Two of these fasten a plastic power socket to a servo motor's aluminium housing and give the cable plug's screws something solid to pull on. 40,000 are needed a year.

Sizes are from the housing's flat top, upward:
- The housing wall has an M3 thread right through it and is at least 4.7 mm thick there. Nothing may stand out inside, where leads run.
- The socket has a 3.2 mm hole, and from 1.8 mm up a round well, 5.03 mm across at its floor and open at the top, at 8 mm. The part must hold the plastic down at the well's floor and end level with the top.
- The plug's M3 screw comes from above.
- Pull on the plug: 100 N upward, shared by two.
- Cutting fluid reaches the top.

Round, small and threaded at both ends: a bar-turned part. Free-cutting brass suits that, and nickel plating protects it from cutting fluid.

The head is 4.9 mm across, at least 0.06 mm clear of the well all round, and 6.2 mm high, so it ends level with the socket. Its underside presses on the plastic round the 3.2 mm hole. The shank is 6.5 mm long: 1.8 mm through the plastic and 4.7 mm into the wall, so it does not reach the leads.

The plug's pull passes from screw to head to shank and never through the plastic. 50 N on the M3 core is about 11 MPa.

The upper thread is 3.5 mm deep, and its drill point stops 0.9 mm above the head's underside, so no fluid can pass through the post. There is no slot or hexagon; a stud driver turns it by that same thread. Sealant on the shank closes the wall's hole.

The part in CadQuery (millimetres):

```python
"""Socket post. Holds the base down, and takes the plug's M3 screw; a stud driver turns it by that thread. z = 0 is the underside of its head."""

from math import radians, tan
import cadquery as cq

M3 = (3, 0.5)
POST_D = 4.9
POST_HEAD = 6.2
POST_SHANK = 6.5
POST_THREAD_L = 3.5
POST_DRILL_L = 4.8


def slope(height, angle):
    return height * tan(radians(angle))


def blind_thread(d, pitch, thread_l, drill_l):
    """A tapped blind hole from z = 0 down, with its 140 degree drill point."""
    core = (d - pitch) / 2
    return (
        cq.Workplane("XZ")
        .polyline([(0, 0), (d / 2, 0), (d / 2, -thread_l), (core, -thread_l), (core, -drill_l), (0, -drill_l - slope(core, 20))])
        .close()
        .revolve(360, (0, 0), (0, 1))
    )


head = cq.Workplane("XY").circle(POST_D / 2).extrude(POST_HEAD).faces(">Z").chamfer(0.15)
shank = cq.Workplane("XY").circle(1.5).extrude(-POST_SHANK).faces("<Z").chamfer(0.4)

post = (
    head.union(shank)
    .cut(blind_thread(*M3, POST_THREAD_L, POST_DRILL_L).translate((0, 0, POST_HEAD)))
    .faces(">Z")
    .edges(cq.selectors.RadiusNthSelector(0))
    .chamfer(0.2)
)

result = post
```
